- Carries an encoder's glass disc on the end of a motor shaft, up to 2,500 rpm and 70 K of rise.
- Datum: the shaft's shoulder, against which the hub is pushed; Z to the rear.
- Shaft: 9.98 across, ending at Z 25, with a flat for an M3 set screw at Z 22.2.
- Two bearings, bore 15, width 5, at Z 3.5 to 8.5 and Z 10.5 to 15.5. A 20 N spring pushes the front one forward and the rear one back; the hub must hold both. A snap ring 1 thick is available for the front one.
- The body's lip, bore 21.8, surrounds the hub from Z 15.5 to 17.
- Disc: glass, 0.5 thick, underside at Z 19, bore 20 with a flat 9 from the axis that must point to the set screw. It is centred optically and glued.
- A fixed mask reaches in to radius 15.5 just above the disc; a circuit board lies at Z 26.
- 6,000 a year.

Glass breaks if its seat outgrows it, and that picks the metal. Stainless 420 expands at about 10e-6 per K against 9e-6 for the glass: some 0.0014 mm over the 20 bore at 70 K. Aluminium would differ by 0.02.

All the fits are round and on one axis, so the hub is turned from bar, with its 10 bore reamed.

- The journal is 15.01, a light press in both bearings. A 17.5 shoulder stops the rear one, and a groove 1.1 wide with a 14.4 root takes the front one's snap ring.
- The shoulder clears the body's lip by about 2 a side. Above it a flange 26 across and 1.5 thick supports the disc.
- The spigot is 19.9, which leaves 0.05 all round for centring and glue. Its milled flat, 8.95 from the axis, keys the disc.
- The set screw's M3 thread goes through that same flat, with nearly 4 mm of metal, so disc and shaft line up by construction.

The model, in CadQuery:

```python
"""Encoder hub. The encoder's hollow shaft. Its steel grows with warmth nearly as the disc's glass does.

Z points to the rear, but Z 0 here lies 6 behind the shaft's shoulder: add 6 to get the brief's heights.
"""

import cadquery as cq

LEAD_IN = 0.5
FRAME_REAR = 211
BRACKET_REAR = 223
BRACKET_T = BRACKET_REAR - FRAME_REAR
STEP_H = 3.5
BACK_WALL = 3.5
REAR_BEARING, WAVE_ROOM = (20, 47, 14), 2.5  # 6204 and its wave washer
BRACKET_BACK = BRACKET_T + STEP_H
REAR_SEAT_FLOOR = BRACKET_BACK - BACK_WALL
REAR_SEAT_MOUTH = REAR_SEAT_FLOOR - WAVE_ROOM - REAR_BEARING[2]
GLUE = 0.05
ENCODER_CLEAR = 1
ENCODER_AT = FRAME_REAR + BRACKET_BACK + ENCODER_CLEAR
ENCODER_BEARING = (15, 24, 5)
ENCODER_WAVE_ROOM = 2
LIP_AT = 9.5
ENCODER_BEARINGS_AT = (LIP_AT - ENCODER_BEARING[2], LIP_AT - 2 * ENCODER_BEARING[2] - ENCODER_WAVE_ROOM)
RING_GROOVE_D = 14.4
RING_GROOVE_W = 1.1
DISC_BORE = 20
DISC_FLAT = 9
DISC_AT = 13
HUB_BORE, HUB_SHOULDER_D, HUB_FLANGE, HUB_FLANGE_T, HUB_END, SET_SCREW_AT = 10, 17.5, 26, 1.5, 19, 16.2
JOURNAL_OVER = 0.01
REAR_BEARING_AT = FRAME_REAR + REAR_SEAT_MOUTH
REAR_JOURNAL_END = REAR_BEARING_AT + REAR_BEARING[2] + 1
HUB_FRONT = REAR_JOURNAL_END - ENCODER_AT  # the encoder's hub is pushed home against the journal's end


def section(points):
    """Half a section for a revolve about Z, from corners (r, z)."""
    return cq.Workplane("XZ").polyline(points).close()


def groove_section(root, z0, z1):
    return section([(root / 2, z0), (root / 2 + 3, z0), (root / 2 + 3, z1), (root / 2, z1)])


HUB_JOURNAL = ENCODER_BEARING[0] + JOURNAL_OVER
HUB_FRONT_CONTOUR = [(HUB_JOURNAL / 2 - LEAD_IN, HUB_FRONT), (HUB_JOURNAL / 2, HUB_FRONT + 1), (HUB_JOURNAL / 2, LIP_AT), (HUB_SHOULDER_D / 2, LIP_AT),
                     (HUB_SHOULDER_D / 2, DISC_AT - HUB_FLANGE_T), (HUB_FLANGE / 2, DISC_AT - HUB_FLANGE_T)]
HUB_REAR_CONTOUR = [(DISC_BORE / 2 - GLUE - 0.3, HUB_END), (DISC_BORE / 2 - GLUE, HUB_END - 0.3), (DISC_BORE / 2 - GLUE, DISC_AT), (HUB_FLANGE / 2, DISC_AT)]
HUB_GROOVE = (RING_GROOVE_D, ENCODER_BEARINGS_AT[1] - RING_GROOVE_W, ENCODER_BEARINGS_AT[1])

hub = section(
    [(HUB_BORE / 2, HUB_END), (HUB_BORE / 2, HUB_FRONT + LEAD_IN), (HUB_BORE / 2 + LEAD_IN, HUB_FRONT)] + HUB_FRONT_CONTOUR + HUB_REAR_CONTOUR[::-1]
).revolve(360, (0, 0, 0), (0, 1, 0))
groove = groove_section(*HUB_GROOVE).revolve(360, (0, 0, 0), (0, 1, 0))
flat = (
    cq.Workplane("XY")
    .box(DISC_BORE, DISC_BORE, HUB_END, centered=(False, True, False))
    .translate((DISC_FLAT - GLUE, 0, DISC_AT))
)
set_screw = cq.Workplane("YZ").center(0, SET_SCREW_AT).circle(3 / 2).extrude(DISC_BORE)  # M3

result = hub.cut(groove).cut(flat).cut(set_screw)
```
